To lock a toolbox, a plate on the lid swings down over an eye on the body, and a padlock then keeps it there. Its hinge is a 3 mm spring pin, 4 mm out from the front face, with fixed knuckles leaving 13.4 mm between them and 26 mm over all; measured down from the pin, the 1.5 mm thick eye spans 4.4 to 22.3 mm at the wall, and its 7.5 mm hole starts 3.75 mm out from the face. The plate must stay wherever it is set, from the body's wall up to the lid, be easy to lift with a finger, and ride over the body's edge and the eye's 30 degree top if the lid is shut with it hanging; a locked box lifted with its latches open pulls it with 250 N, and 30,000 are made a year for outdoor use.

I curl one end of a 1 mm S355 strip into a 12.4 mm knuckle, with 0.5 mm free on each side. The spring pin is drawn into its 3 mm bore, and that friction holds the flap where it is left. The flap is powder coated with the bore masked, so the fit is not lost.

The plate is 26 mm wide and hangs 1.5 to 2.5 mm from the wall, inside the eye's hole, so the shackle passes in front of it. Its slot is 4 mm wide and runs from 4 to 24 mm below the pin. When a locked lid is pulled, the slot's lower end meets the eye after about 1.6 mm. The knuckle then sees about 260 MPa, below the yield of S355.

The free end bends out by 40 degrees. That lip takes the finger, and it leads the flap over the body's edge and onto the eye's slope.

The part in FreeCAD (millimetres):

```python
"""Hasp flap, hanging from its pin's axis at the origin: y points up the wall, z out from it."""

import math

import FreeCAD as App
import Part
from FreeCAD import Vector

T = 1  # thickness of the strip
HASP_W = 26
HASP_KNUCKLE = 12.4
HASP_NOTCH = 3.4
HASP_R = 2
CURL = 290
BORE = 3
FLAP_L, FLAP_R, FLAP_SLOT = 27.5, 4, (4, -4, -24)  # slot: width, from, to
FLAP_LIP, FLAP_LIP_ANGLE, FLAP_LIP_R = 4.5, 40, 2  # the lip takes a finger, and leads the flap over the body's edge


def polar(centre, radius, angle):
    """The point at a radius and an angle in degrees about a centre."""
    a = math.radians(angle)
    return centre + Vector(0, radius * math.cos(a), radius * math.sin(a))


def notch_edges(solid, x):
    """The upright edges at the notches' depth, at x on either side."""
    return [
        e for e in solid.Edges
        if e.BoundBox.ZLength > HASP_W
        and abs(abs(e.CenterOfMass.x) - x) < 0.001
        and abs(e.CenterOfMass.y + HASP_NOTCH) < 0.001
    ]


# The section of the bent sheet: curl, flat and lip
pin = Vector(-HASP_W / 2, 0, 0)
inner, outer = BORE / 2, BORE / 2 + T
bend = pin + Vector(0, -FLAP_L, FLAP_LIP_R - inner)
lip_end = -90 - FLAP_LIP_ANGLE
lip_top = polar(bend, FLAP_LIP_R, lip_end)
lip_bottom = polar(bend, FLAP_LIP_R + T, lip_end)
tip_top = polar(lip_top, FLAP_LIP, 180 - FLAP_LIP_ANGLE)
tip_bottom = polar(lip_bottom, FLAP_LIP, 180 - FLAP_LIP_ANGLE)
flat_top = pin + Vector(0, -FLAP_L, -inner)
flat_bottom = pin + Vector(0, -FLAP_L, -outer)
curl_inner = pin + Vector(0, 0, -inner)
curl_outer = pin + Vector(0, 0, -outer)
curl_end_inner = polar(pin, inner, CURL - 90)
curl_end_outer = polar(pin, outer, CURL - 90)

section = [
    Part.LineSegment(flat_bottom, curl_outer),
    Part.Arc(curl_outer, polar(pin, outer, CURL / 2 - 90), curl_end_outer),
    Part.LineSegment(curl_end_outer, curl_end_inner),
    Part.Arc(curl_end_inner, polar(pin, inner, CURL / 2 - 90), curl_inner),
    Part.LineSegment(curl_inner, flat_top),
    Part.Arc(flat_top, polar(bend, FLAP_LIP_R, -90 - FLAP_LIP_ANGLE / 2), lip_top),
    Part.LineSegment(lip_top, tip_top),
    Part.LineSegment(tip_top, tip_bottom),
    Part.LineSegment(tip_bottom, lip_bottom),
    Part.Arc(lip_bottom, polar(bend, FLAP_LIP_R + T, -90 - FLAP_LIP_ANGLE / 2), flat_bottom),
]
flap = Part.Face(Part.Wire([s.toShape() for s in section])).extrude(Vector(HASP_W, 0, 0))
tip = min(flap.Faces, key=lambda f: f.CenterOfMass.y)
flap = flap.makeFillet(FLAP_R, [e for e in tip.Edges if e.BoundBox.XLength < T])

# The outline, with the knuckle standing between two notches
points = [
    (HASP_KNUCKLE / 2, HASP_NOTCH),
    (HASP_KNUCKLE / 2, -HASP_NOTCH),
    (HASP_W / 2, -HASP_NOTCH),
    (HASP_W / 2, -2 * FLAP_L),
    (-HASP_W / 2, -2 * FLAP_L),
    (-HASP_W / 2, -HASP_NOTCH),
    (-HASP_KNUCKLE / 2, -HASP_NOTCH),
    (-HASP_KNUCKLE / 2, HASP_NOTCH),
]
outline = Part.Face(Part.makePolygon([Vector(x, y, -HASP_W) for x, y in points + points[:1]]))
outline = outline.extrude(Vector(0, 0, 2 * HASP_W))
outline = outline.makeFillet(0.5, notch_edges(outline, HASP_KNUCKLE / 2))
outline = outline.makeFillet(HASP_R, notch_edges(outline, HASP_W / 2))

r = FLAP_SLOT[0] / 2
top, bottom = FLAP_SLOT[1], FLAP_SLOT[2]
top_right = Vector(r, top - r, -HASP_W)
top_left = Vector(-r, top - r, -HASP_W)
bottom_left = Vector(-r, bottom + r, -HASP_W)
bottom_right = Vector(r, bottom + r, -HASP_W)
slot = Part.Wire([
    Part.Arc(top_right, Vector(0, top, -HASP_W), top_left).toShape(),
    Part.LineSegment(top_left, bottom_left).toShape(),
    Part.Arc(bottom_left, Vector(0, bottom, -HASP_W), bottom_right).toShape(),
    Part.LineSegment(bottom_right, top_right).toShape(),
])
slot = Part.Face(slot).extrude(Vector(0, 0, 2 * HASP_W))

result = flap.common(outline).cut(slot)
Part.show(result)
```
